Under each rack, two opposed sliding shelves hold a microplate by its ends, or the whole stack, 35 N on the pair. Design one; we use 800 a year. Origin: plate centre, x toward the shelf, z up from the sole plate on which it slides.

Plates, 127.26 to 128.26 mm long, rest on it at z = 12, between walls at x = ±64.5, and leave down a 128.3 mm passage. Withdrawn, it must leave the passage free.

A cylinder moves it 4 mm. Its rod, at z = 7.25, ends in a collar: extended, an 8 mm head at x = 67 to 70, then a 5 mm neck to x = 73. The rod may take no side load. The cylinder's body starts at x = 78.

The sole begins at x = 65.8. The surrounding head has a slot 44.4 mm wide, widened to 55 mm below z = 6; this step ends at x = 72. A clamp slides above, from z = 15.75. Spills and ethanol get in.

With only 4 mm of stroke, the tips must reach far enough in and still clear the passage. Extended, they stand at x = 61. The shortest plate, pushed fully away, still has 1.76 mm on them, less 0.2 mm of play at the collar. Withdrawn, they stand at x = 65, 0.85 mm outside the passage.

Two fingers carry the plate's end. The body is 44 mm wide and 12 mm high. Ears widen it to 54 mm at the bottom, 5.9 mm high, so they run between sole and head with 0.1 mm of play. They stop the shelf from tipping: half the stack, at the very tips, lifts them with 17.5 × 4.8 / 6.2 = 14 N.

The collar sits in a T-slot, 3.4 mm wide for its 3 mm head and 5.8 mm for its neck. The slot is open from top to bottom, so the rod pushes and pulls the shelf but isn't bent by it.

I mill it from 303 bar, which cuts freely and slides and stands ethanol without a coating.

CAD program (CadQuery, mm):

```python
"""Shelf."""

import cadquery as cq

SEAT = 12
ROD_END = 73
SLIDEWAY_Y, SLIDEWAY_H, SLIDE_PLAY, COLLAR_NECK, COLLAR_HEAD, COLLAR_L = 27, 6, 0.1, 5, 8, 6
TAB_W = 40


def block(xs, ys, zs):
    """A box between three pairs of limits."""
    size = [abs(b - a) for a, b in (xs, ys, zs)]
    return cq.Workplane("XY").box(*size).translate((sum(xs) / 2, sum(ys) / 2, sum(zs) / 2))


y, neck, head, inner = SLIDEWAY_Y, COLLAR_NECK / 2 + 0.4, COLLAR_HEAD / 2 + 2.2, ROD_END - COLLAR_L / 2

shelf = (
    cq.Workplane("XY")
    .moveTo(ROD_END, 0)
    .lineTo(ROD_END, y - 1)
    .tangentArcPoint((ROD_END - 1, y), relative=False)
    .lineTo(62, y)
    .tangentArcPoint((61, y - 1), relative=False)
    .lineTo(61, 11)
    .tangentArcPoint((62, 10), relative=False)
    .tangentArcPoint((65, 7), relative=False)
    .lineTo(65, -7)
    .tangentArcPoint((62, -10), relative=False)
    .tangentArcPoint((61, -11), relative=False)
    .lineTo(61, 1 - y)
    .tangentArcPoint((62, -y), relative=False)
    .lineTo(ROD_END - 1, -y)
    .tangentArcPoint((ROD_END, 1 - y), relative=False)
    .close()
    .extrude(SEAT)
)

# the rod's collar floats in this T-slot, so the rod takes no side load
slot = (
    cq.Workplane("XY")
    .center(inner - COLLAR_L / 4, 0)
    .slot2D(2 * head, COLLAR_L / 2 + 0.4, 90)
    .extrude(SEAT)
)
shelf = shelf.cut(slot.union(block((inner, ROD_END), (-neck, neck), (0, SEAT))))

for s in (-1, 1):  # its ears run between the head and the sole
    shelf = shelf.cut(block((60, ROD_END), (s * (TAB_W / 2 + 2), s * y), (SLIDEWAY_H - SLIDE_PLAY, SEAT)))

result = shelf
```
